- Closes the underside of a small servo, keeps its motor pressed up and takes any tug on its lead.
- Datum: the servo's base; x from the output axis toward the motor, in mm.
- Middle case: 23.25 x 12.45 outside at height 2.4, centred at x 5.4, with a spigot 22.15 x 11.35 reaching down to 1.9.
- Circuit board: underside at 2.1, solder points down to 1.4.
- Foam pad, 6 x 4.5 and 1.5 thick when free, at x 11.74; it presses on the motor's rear at 2.1 and should be squeezed by about 30%.
- Lead: three 1.0 wires side by side, leaving through the end wall at the output end.
- Four 1.2 x 20 screws at x -4.55 and 15.35, y ±4.55, heads 1.9 x 0.7. They must reach height 20.8 and may not stand out below.
- The closed servo passes a 23.5 x 12.8 opening, base first.
- 300,000 a year.

The foam sets the floor. At 1.05 thick it leaves 2.1 - 1.05 = 1.05 mm for a 1.5 pad, which is the 30% asked for, and the solder points clear it by 0.35.

The cover is a shallow tray, injection moulded in ABS. A rim 0.45 thick goes round the middle case's spigot with 0.1 of play a side, so the joint is stepped against dust.

Reaching 20.8 with a 20 mm screw puts the head's seat at 0.8. The counterbores are that deep, which sinks the heads by 0.1, and a thick pad in each corner keeps 1.0 mm of plastic under each head.

The lead leaves through a notch 3.3 wide. Its land lies 0.8 below the spigot's end, so closing the case squeezes the 1.0 wires by a fifth. Outside that land the notch falls away and opens outward. The lower edge is rounded by 0.5, which helps the servo into its opening.

The model, in OpenSCAD:

```openscad
// Bottom cover. A shallow tray that presses the foam pad under the motor and grips the lead in a notch.

$fn = 96;
eps = 0.01;

LENGTH = 23.0;  // at the top seam
WIDTH = 12.2;
CORNER_R = 1.0;
WALL = 1.05;
DRAFT = 0.5;
INNER_R = 0.3;
BOTTOM_SEAM = 2.4;
TOP_SEAM = 16.6;
BASE_R = 0.5;
CASE_X = (LENGTH - WIDTH) / 2;  // the middle of the case
SLOPE = tan(DRAFT);
FLARE = (TOP_SEAM - BOTTOM_SEAM) * SLOPE;  // a side, at the bottom seam
STEP = 0.5;  // the joint with the middle case is stepped
STEP_PLAY = 0.05;
RIM = 0.45;
RIM_PLAY = 0.1;
SCREW_SEAT = 0.8;
SCREW_CLEAR_D = 1.3;
SCREW_INSET = 1.55;
SCREW_PAD_R = 1.9;
COUNTERBORE_D = 2.1;
SCREW_DX = LENGTH / 2 - SCREW_INSET;
SCREW_Y = WIDTH / 2 - SCREW_INSET;
SCREW_PLACES = [for (i = [-1, 1], j = [-1, 1]) [CASE_X + i * SCREW_DX, j * SCREW_Y]];
NOTCH_W = 3.3;
NOTCH_GRIP = 0.8;  // the wires are squeezed by a fifth
NOTCH_LAND = 0.3;
NOTCH_MOUTH_Z = 0.5;

ledge = BOTTOM_SEAM - STEP - RIM_PLAY;
tray_depth = ledge - WALL;
tray_r = INNER_R + STEP_PLAY;  // upright corners of the tray
arc_steps = 24;

// The outside of the case, grown by so much a side.
module case_outline(grow = 0) {
    r = max(CORNER_R + grow, 0.5);
    translate([CASE_X, 0])
        offset(r = r)
            square([LENGTH + 2 * (grow - r), WIDTH + 2 * (grow - r)], center = true);
}

// One corner of the drafted body, with the rounded bottom edge.
module body_corner() {
    r = CORNER_R + FLARE;
    arc_x = r - (BOTTOM_SEAM - BASE_R) * tan(2 * DRAFT) - BASE_R / cos(2 * DRAFT);
    rotate_extrude()
        polygon(concat(
            [[0, 0]],
            [for (k = [0 : arc_steps])
                let (a = (90 - 2 * DRAFT) * k / arc_steps)
                [arc_x + BASE_R * sin(a), BASE_R * (1 - cos(a))]],
            [[r, BOTTOM_SEAM], [0, BOTTOM_SEAM]]
        ));
}

module body() {
    hull()
        for (i = [-1, 1], j = [-1, 1])
            translate([CASE_X + i * (LENGTH / 2 - CORNER_R), j * (WIDTH / 2 - CORNER_R), 0])
                body_corner();
}

// A round pocket with a filleted floor, as wide as the tray's upright corners.
module tray_corner() {
    rotate_extrude()
        polygon(concat(
            [[0, 0]],
            [for (k = [0 : arc_steps])
                let (a = 90 * k / arc_steps)
                [tray_r - INNER_R + INNER_R * sin(a), INNER_R * (1 - cos(a))]],
            [[tray_r, tray_depth + eps], [0, tray_depth + eps]]
        ));
}

// A screw pad that flares into the floor of the tray.
module screw_pad() {
    rotate_extrude()
        polygon(concat(
            [[0, -eps], [SCREW_PAD_R + INNER_R, -eps]],
            [for (k = [0 : arc_steps])
                let (a = 90 * k / arc_steps)
                [SCREW_PAD_R + INNER_R * (1 - sin(a)), INNER_R * (1 - cos(a))]],
            [[SCREW_PAD_R, tray_depth + 2 * eps], [0, tray_depth + 2 * eps]]
        ));
}

// The tray between the four screw pads
module tray() {
    half_x = LENGTH / 2 + FLARE - WALL;
    half_y = WIDTH / 2 + FLARE - WALL;
    // Centre of the rounding between a pad and the wall, seen from the screw
    wall = SCREW_INSET + FLARE - WALL;
    round_x = wall - tray_r;
    round_y = -sqrt(pow(SCREW_PAD_R + tray_r, 2) - pow(round_x, 2));

    module at_screws()
        for (i = [0, 1], j = [0, 1])
            mirror([i, 0, 0]) mirror([0, j, 0])
                translate([SCREW_DX, SCREW_Y, 0])
                    children();

    module both_walls() {
        children();
        mirror([1, -1, 0]) children();
    }

    translate([CASE_X, 0, WALL]) {
        difference() {
            hull()
                for (i = [-1, 1], j = [-1, 1])
                    translate([i * (half_x - tray_r), j * (half_y - tray_r), 0])
                        tray_corner();
            at_screws() {
                screw_pad();
                both_walls()
                    translate([0, 0, -eps])
                        linear_extrude(tray_depth + 3 * eps)
                            polygon([
                                [0, 0],
                                [round_x, round_y],
                                [wall + eps, round_y],
                                [wall + eps, 0]
                            ]);
            }
        }
        at_screws()
            both_walls()
                translate([round_x, round_y, 0])
                    tray_corner();
    }
}

// The lead's way through the end wall: a land under the middle case's lip grips it, and the mouth opens outward.
module notch_section() {
    inner = WALL - WIDTH / 2 - FLARE;
    outer = -WIDTH / 2 - WALL / 2;
    land = BOTTOM_SEAM - STEP - NOTCH_GRIP;
    polygon([
        [outer, NOTCH_MOUTH_Z],
        [inner - NOTCH_LAND, land],
        [inner + WALL / 2, land],
        [inner + WALL / 2, BOTTOM_SEAM + eps],
        [outer, BOTTOM_SEAM + eps]
    ]);
}

difference() {
    body();

    // Rebate, and the tray between the four screw pads
    translate([0, 0, ledge])
        linear_extrude(BOTTOM_SEAM - ledge + eps)
            case_outline(FLARE - RIM);
    tray();

    // Screw holes with counterbores
    for (p = SCREW_PLACES)
        translate([p[0], p[1], -eps]) {
            cylinder(d = COUNTERBORE_D, h = SCREW_SEAT + eps);
            cylinder(d = SCREW_CLEAR_D, h = ledge + 2 * eps);
        }

    // Notch for the lead
    rotate([90, 0, 0])
        linear_extrude(NOTCH_W, center = true)
            notch_section();
}
```
